The vertical axis of our measuring machine is driven through a toothed-belt stage, and its large pulley is yours. It turns the countershaft 3.6 times slower than the motor, and the motor's brake holds the ram through it.

Heights count from the face of the countershaft's bearing:
- Shaft: 12 mm, ending at 20.8. A 4 x 4 x 14 key is centred at 11. An M5 screw with a 15 mm washer clamps the pulley against the bearing's inner ring, 17.1 across.
- Belt: 5 mm pitch, 15 wide, centred at 12. The motor's pulley has 20 teeth, and flanges 17 apart.
- The fixed bearing plate is level with the bearing's face and reaches under the belt.

The motor peaks at 3.8 N m. At full speed the shaft turns at 250 rpm, starting and stopping all day in a dry, clean room. We build 150 a year.

The ratio sets the teeth: 3.6 x 20 = 72, which makes the wheel 113.5 mm across. It needs no flanges, because those of the motor's pulley guide the belt. They let it wander 1 mm each way, and a face 18 wide still carries all of it.

Aluminium 6061-T6 keeps the wheel light. It is turned and reamed from a slug. Teeth and recess are milled, and the keyway is broached. Where the tooth grooves meet the rim, the edges are rounded to a radius of 0.4 mm. Sharp ones would cut into the roots of the belt's teeth, and this belt holds the ram.

The recess leaves a web of 6 and a rim of 8, of which 5.8 remain under the teeth. It saves about 82,000 mm³ or 220 g, which the motor would otherwise have to speed up.

At peak the key bears 3.8 x 3.6 / 0.0066 m = 2,070 N. Over 10 x 1.8 mm that is 115 N/mm², which this alloy takes. The hub is 21 long, 0.2 more than the shaft, so the washer clamps the hub. Underneath, a boss 17 across stands 3 mm out, meets only the inner ring and holds the rim off the plate.

The part in CadQuery (millimetres):

```python
"""Wheel. The bearing's face, from which the brief counts heights, is at z = 44."""

import math
import cadquery as cq


def about(middle, size):
    return middle - size / 2, middle + size / 2


PITCH = 5
WHEEL_TEETH = 72
DRIVE_PLATE_Z = (14, 44)
STAGE_Z = 56
WHEEL_Z = about(STAGE_Z, 18)
WHEEL_WEB = 6
SHAFT = 12
KEY = (4, 14)
TOOTH = (3.2, 2.2)
TOOTH_TIP = 0.4  # radius of the edges between grooves and rim, which would cut the belt if they were sharp


def rim(teeth):
    """The outside radius of a 5M pulley."""
    return teeth * PITCH / math.pi / 2 - 0.57


def keyway(levels):
    """The groove for the key in a hub."""
    return cq.Workplane("XY", origin=(0, 0, levels[0])).box(
        KEY[0] + 0.03, SHAFT / 2 + 1.8, levels[1] - levels[0], centered=(True, False, False)
    )


def tooth_gaps(teeth, span):
    return (
        cq.Workplane("XY", origin=(0, 0, span[0]))
        .polarArray(rim(teeth), 0, 360, teeth)
        .slot2D(2 * TOOTH[1], TOOTH[0])
        .extrude(span[1] - span[0])
    )


def wheel_rim(hub):
    """The toothed rim and the web of a large pulley; hub: its outline from the web's top round to its underside."""
    r, (low, high) = rim(WHEEL_TEETH), WHEEL_Z
    wheel = (
        cq.Workplane("XZ")
        .polyline([(r, low), (r, high), (r - 8, high), (r - 8, low + WHEEL_WEB), *hub])
        .close()
        .revolve(360, (0, 0, 0), (0, 1, 0))
        .cut(tooth_gaps(WHEEL_TEETH, WHEEL_Z))
    )
    tips = [e for e in wheel.edges("|Z").vals() if abs(math.hypot(e.Center().x, e.Center().y) - r) < 0.01]
    return wheel.newObject(tips).fillet(TOOTH_TIP)


low, high = WHEEL_Z
bore = (
    cq.Workplane("XY", origin=(0, 0, DRIVE_PLATE_Z[1]))
    .circle((SHAFT + 0.02) / 2)
    .extrude(high - DRIVE_PLATE_Z[1])
)
result = (
    wheel_rim([(14, low + WHEEL_WEB), (14, high), (0, high), (0, DRIVE_PLATE_Z[1]), (8.5, DRIVE_PLATE_Z[1]), (8.5, low)])
    .cut(bore)
    .cut(keyway((DRIVE_PLATE_Z[1], high)))
)
```
